The lifting nut of a shelf-carrying robot is turned by a gear fixed to its lower end. We need 3,000 of these gears a year. Heights are from the nut's lower face, angles from its dowel hole.

- Nut: aluminium, 275.8 mm outside, 252 mm mouth. On a 263 mm circle: eight M6 threads from 22.5°, and a hole for a 6 mm dowel at 0°, which the gear holds.
- Pinion: 26 teeth, module 3, 20°, axis 195 mm away. The gear slides 75 mm along it while turning.
- Two hard 6 mm pins end the travel against a fixed bracket. They sit in the gear at radius 144.5, at 71.2° and 234.8°. One stands out 6 mm below, the other 6 mm above.
- The bracket's foot lies 11 mm below the nut's face.
- Torque 178 Nm at 18 rpm, also against the stops; grease and some dust.

The centre distance fixes the ratio: 195 × 2/3 − 26 = 104 teeth, on a pitch circle of 312 mm. At 178 Nm the teeth carry 1.14 kN, about 50 MPa at their roots over a face of 15.88 mm. Wear from sliding along the pinion is the greater worry, so the gear is 42CrMo4, cut from plate, hobbed, and induction hardened at the teeth.

A register, 276 mm across and 7 mm deep, slips over the nut and centres the teeth on its thread. The remaining 8.9 mm hangs below the nut and clears the bracket's foot by 2 mm. The bore continues the nut's 252 mm mouth.

Between the register and the tooth roots there are 14 mm of solid rim. The stop pins are pressed through it, with at least 3.5 mm of steel on either side. The dowel is pressed in too, so the stops keep their angle to the thread. Two more 6 mm holes serve as tooling holes.

The model, in build123d:

```python
"""Ring gear. z = 0 is its underside, 8.88 below the nut's lower face; the dowel hole is on +x."""

import math
from build123d import *

PRESS_FIT = 0.02
TURNS = 1.5
OUTER_OD = 276
OUTER_PCD = 263
REGISTER = 7
MOUTH_D = 252
MODULE = 3
GEAR_TEETH = 104
BACKLASH = 0.12
GEAR_T = 15.88
GEAR_BORE = MOUTH_D
STOP_ANGLE = 63
STOP_W = 35
DOG_R = 144.5
DOG_D = 6
DOG_LAG = math.degrees(math.asin((STOP_W + DOG_D) / 2 / DOG_R))
DOG_ANGLES = (STOP_ANGLE + DOG_LAG, STOP_ANGLE - DOG_LAG - 360 * TURNS)
SIGNS = (1, -1)


def polar(r, angle):
    return r * math.cos(math.radians(angle)), r * math.sin(math.radians(angle))


def bolt_circle(d, count, first=0):
    return [polar(d / 2, first + 360 * k / count) for k in range(count)]


OUTER_BOLTS = bolt_circle(OUTER_PCD, 8, 22.5)
GEAR_DOWEL = bolt_circle(OUTER_PCD, 1)
DOG_HOLES, GEAR_TOOLING = [polar(DOG_R, a) for a in DOG_ANGLES], bolt_circle(2 * DOG_R, 2, STOP_ANGLE + 72)


def rounds(d, z0, z1, at=((0, 0),), mode=Mode.ADD, plane=Plane.XY):
    """Cylinders from z0 to z1 over a plane."""
    add([plane * Solid.make_cylinder(d / 2, abs(z1 - z0), Plane((x, y, min(z0, z1)))) for x, y in at], mode=mode)


def holes(d, z0, z1, at=((0, 0),), plane=Plane.XY):
    rounds(d, z0, z1, at, Mode.SUBTRACT, plane)


def gear_outline(teeth):
    """Involute teeth of 20 degrees, the first on +x."""
    pitch, pressure = MODULE * teeth / 2, math.radians(20)
    base, tip, root = pitch * math.cos(pressure), pitch + MODULE, pitch - 1.25 * MODULE
    start = max(base, root)
    radii = [start + (tip - start) * f for f in (0, 0.12, 0.35, 0.65, 1)]
    involute = lambda a: math.tan(a) - a
    halves = [math.degrees((math.pi * MODULE / 2 - BACKLASH) / (2 * pitch) + involute(pressure) - involute(math.acos(base / r))) for r in radii]
    edges = []
    for k in range(teeth):
        at, after = 360 * k / teeth, 360 * (k + 1) / teeth
        for side in SIGNS:
            flank = [polar(r, at + side * h) for r, h in zip(radii, halves)]
            edges += [Edge.make_three_point_arc(*flank[:3]), Edge.make_three_point_arc(*flank[2:])]
            if start > root:
                edges.append(Edge.make_line(polar(root, at + side * halves[0]), flank[0]))
        edges.append(Edge.make_three_point_arc(*[polar(tip, at + s * halves[-1]) for s in (-1, 0, 1)]))
        edges.append(Edge.make_three_point_arc(*[polar(root, a) for a in (at + halves[0], (at + after) / 2, after - halves[0])]))
    return Face(Wire(edges))


with BuildPart() as p:
    extrude(gear_outline(GEAR_TEETH), GEAR_T, dir=(0, 0, 1))
    holes(GEAR_BORE, 0, GEAR_T)
    holes(OUTER_OD, GEAR_T - REGISTER, GEAR_T)
    holes(6.6, 0, GEAR_T, OUTER_BOLTS)
    holes(DOG_D - PRESS_FIT, 0, GEAR_T, DOG_HOLES + GEAR_DOWEL)
    holes(DOG_D, 0, GEAR_T, GEAR_TOOLING)

result = p.part
```
